- Extra buoyancy under the aft part of an underwater vehicle's float, in a gap of the frame.
- It hangs from the float's flat underside, which is level with the top of the frame. The datum is that level, at the rear face of a foam wall ahead.
- Two lengthwise frame bars stand on either side, 230 mm apart and 80 mm deep. The float is lowered between them with this part already on it.
- Two hoses, 16 mm thick, climb aft under the gap. The nearer one's middle is 170 mm below the datum at 203 mm behind the wall, and 135 mm below it at 303 mm, where the hose bends over and down.
- Load: its own weight in air, its own lift in water, and sea pressure of 100 bar.
- 24 a year.

A gap between two beams is free room for foam, as long as the float can still be lowered in. I make the block 220 mm wide, which leaves 5 mm on each side for the frame's welding errors.

It is 240 mm long and starts 13 mm behind the wall, so it ends 253 mm behind it. It hangs 105 mm deep, 25 mm below the bars. That gives about 5.5 litres. The upright corners have a radius of 30 mm.

The hoses set the depth. On a straight line between the two points given, the top of the nearer hose is 144 mm below the datum at the block's rear end. The hose runs level at the second point, so its bend stands about 9 mm above that line, and its top comes to 135 mm. A block 135 mm deep would hold 1.6 litres more, but would all but touch it. Hoses stir under pressure, and would rub the foam. At 105 mm deep the block has 30 mm below its rear end, and about 28 mm to the nearest point of the bend.

The top is one flat face of about 520 cm², bonded to the float. In water the block presses upward on that bond; in air it hangs only a few kilograms from it. It is routed from foam, of a grade still to be proved at 100 bar.

The model, in build123d:

```python
"""Foam aft filler. Hangs between two lengthwise frame bars.

x runs across, y aft and z up. The origin is 135 below the brief's datum and 133 behind the wall, 30 under the middle of the underside.
"""

import math
from build123d import *

HALF_WIDTH = 750
FENDER = 20
SIDE = HALF_WIDTH - FENDER
BOX_W = 60
BOX_H = 80
PLATE = 10
UPPER = 850  # underside of the upper frame
FOAM_SEAT = UPPER + BOX_H
SPINE_X = 400
SKIRT_BOTTOM = 795
HOSE_ROOM = 30  # from the origin up to the underside, to clear the hoses
Z = Vector(0, 0, 1)


def face_of(bends, on):
    """A face from (start, middle, end) at each corner, with straight lines between the corners."""
    edges = []
    for (a, m, b), following in zip(bends, bends[1:] + bends[:1]):
        if (a - b).length > 1e-6:
            edges.append(Edge.make_three_point_arc(a, m, b))
        if (b - following[0]).length > 1e-6:
            edges.append(Edge.make_line(b, following[0]))
    return on * Face(Wire(edges))


def outline(corners, on=Plane.XY):
    """A sketch through corners (x, y) or (x, y, radius)."""
    points, bends = [Vector(c[0], c[1]) for c in corners], []
    for k, corner in enumerate(corners):
        p, radius = points[k], corner[2] if len(corner) > 2 else 0
        back, ahead = (points[k - 1] - p).normalized(), (points[(k + 1) % len(points)] - p).normalized()
        half = math.radians(back.get_angle(ahead)) / 2
        middle = p + (back + ahead).normalized() * (radius / math.sin(half) - radius) if radius else p
        bends.append((p + back * (radius / math.tan(half)), middle, p + ahead * (radius / math.tan(half))))
    return face_of(bends, on)


def oblong(x, y, radius=0, on=Plane.XY):
    return outline([(x[0], y[0], radius), (x[1], y[0], radius), (x[1], y[1], radius), (x[0], y[1], radius)], on)


def block(x, y, z, radius=0, mode=Mode.ADD):
    extrude(oblong(x, y, radius, Plane.XY.offset(z[0])), z[1] - z[0], Z, mode=mode)


def both(size):
    return -size / 2, size / 2


def span(ends):
    return ends[1] - ends[0]


SIDE_BEAM_X = SIDE - PLATE - BOX_W / 2
PAD_X = (SPINE_X + BOX_W / 2, SIDE_BEAM_X - BOX_W / 2)

with BuildPart() as foam:
    block(both(span(PAD_X) - 10), both(240), (HOSE_ROOM, FOAM_SEAT - SKIRT_BOTTOM), 30)

result = foam.part
```
